This panel closes the back of a bedside cabinet that rides on a cart. It comes off whenever someone needs to reach the bolts inside. Three a year.

Datum: the middle of the lower edge, seen from outside. The side walls are 474 mm apart and stand on the cart's flat deck, as the panel does, and the top begins at 712 mm. The panel lies on the ends of eight ribs, 3 mm inside the walls' rear edges. Their screws, 3.5 mm, are at x ±231, at heights 11, 239, 379 and 707. The ribs are glued in by hand and may sit 0.5 mm off.

The panel carries a 22 mm stop button at x 0, height 672, which people hit hard, and an M12 cable gland at x 40, height 100. A 15 mm square aluminium tube lies across the inside at height 699, on 2.9 mm screws at x ±65 and ±190. Surfaces are wiped with disinfectant.

The panel must sit inside the walls, come off easily and carry a button that gets hit. It is 2.5 mm ABS sheet, which ends 0.5 mm below the walls' edges. A router cuts the outline, the holes and the surface grooves in one clamping, with no tool to pay for.

At 473.4 mm wide it has 0.3 mm of play on each side. It stands on the deck and is 711.5 mm tall, which leaves 0.65 mm under the top: 0.5 mm, and the top's glue line of 0.15 mm. At the full 712 mm it would have only the glue line above it, and a sheet cut slightly too tall would jam. The eight rib holes are 4.5 mm for 3.5 mm screws, which takes up the ribs' 0.5 mm scatter.

A sheet this thin would give under a blow on the button. The tube's four holes therefore run 27 mm above the middle of the button's 22.3 mm hole, so the stiffener backs the sheet close to the push. The gland has a 12.2 mm hole low down.

Five upright flutes, 16 x 360 mm and 1 mm deep, decorate the outside and leave 1.5 mm of sheet.

The model, in FreeCAD:

```python
"""Back panel. Outside up; its x runs to the right, seen from outside."""

import FreeCAD as App
import Part
from FreeCAD import Vector

CLEAR = {2.5: 2.9, 2.9: 3.2, 3.5: 3.9, 4: 4.5, 4.2: 4.5, 6: 6.6}
BUTTON_H, BUTTON_HOLE = 672, 22.3  # the stop button, in the middle of the cabinet's back, which faces the way that the cart drives
LEAD_X = -40
LEAD_H = 100
GLAND_HOLE = 12.2
CAB_W = 480
CAB_H = 750
TOP_H = 38
PANEL = 3
BACK_T = 2.5
HOUSING = 1
STIFFENER_SCREW_XS = (-190, -65, 65, 190)
STIFFENER_H = 699
RIB_W = 14
RIB_HS = (11, 239, 379, 707)
FLUTES, FLUTE_PITCH, FLUTE_SIZE, FLUTE_DEPTH = 5, 60, (16, 360), 1
UP = Vector(0, 0, 1)
SIDES = (1, -1)  # right, left
INNER_X = CAB_W / 2 - PANEL
WALL_H = CAB_H - TOP_H
RIB_X = INNER_X + HOUSING - RIB_W / 2
BACK_SCREWS = [(s * RIB_X, h) for s in SIDES for h in RIB_HS]


def holes(piece, points, d, depth, way):
    """Holes in the piece that is being built, from these points along this way."""
    return piece.cut([Part.makeCylinder(d / 2, depth, Vector(x, y, 0), way) for x, y in points])


def flute(x):
    """A flute with round ends, upright at this x."""
    r = FLUTE_SIZE[0] / 2
    low = WALL_H / 2 - FLUTE_SIZE[1] / 2 + r
    high = WALL_H / 2 + FLUTE_SIZE[1] / 2 - r
    z = BACK_T - FLUTE_DEPTH
    a, b = Vector(x + r, low, z), Vector(x + r, high, z)
    c, d = Vector(x - r, high, z), Vector(x - r, low, z)
    outline = Part.Wire([
        Part.LineSegment(a, b).toShape(),
        Part.Arc(b, Vector(x, high + r, z), c).toShape(),
        Part.LineSegment(c, d).toShape(),
        Part.Arc(d, Vector(x, low - r, z), a).toShape(),
    ])
    return Part.Face(outline).extrude(UP * FLUTE_DEPTH)


width = 2 * INNER_X - 0.6
back = Part.makeBox(width, WALL_H - 0.5, BACK_T, Vector(-width / 2, 0, 0))  # play between the walls and under the top
back = back.cut([flute((i - (FLUTES - 1) / 2) * FLUTE_PITCH) for i in range(FLUTES)])
back = holes(back, BACK_SCREWS, CLEAR[4], BACK_T, UP)  # wide, for the ribs' scatter
back = holes(back, [(x, STIFFENER_H) for x in STIFFENER_SCREW_XS], CLEAR[2.9], BACK_T, UP)
back = holes(back, [(0, BUTTON_H)], BUTTON_HOLE, BACK_T, UP)
back = holes(back, [(-LEAD_X, LEAD_H)], GLAND_HOLE, BACK_T, UP)

result = back
Part.show(result)
```
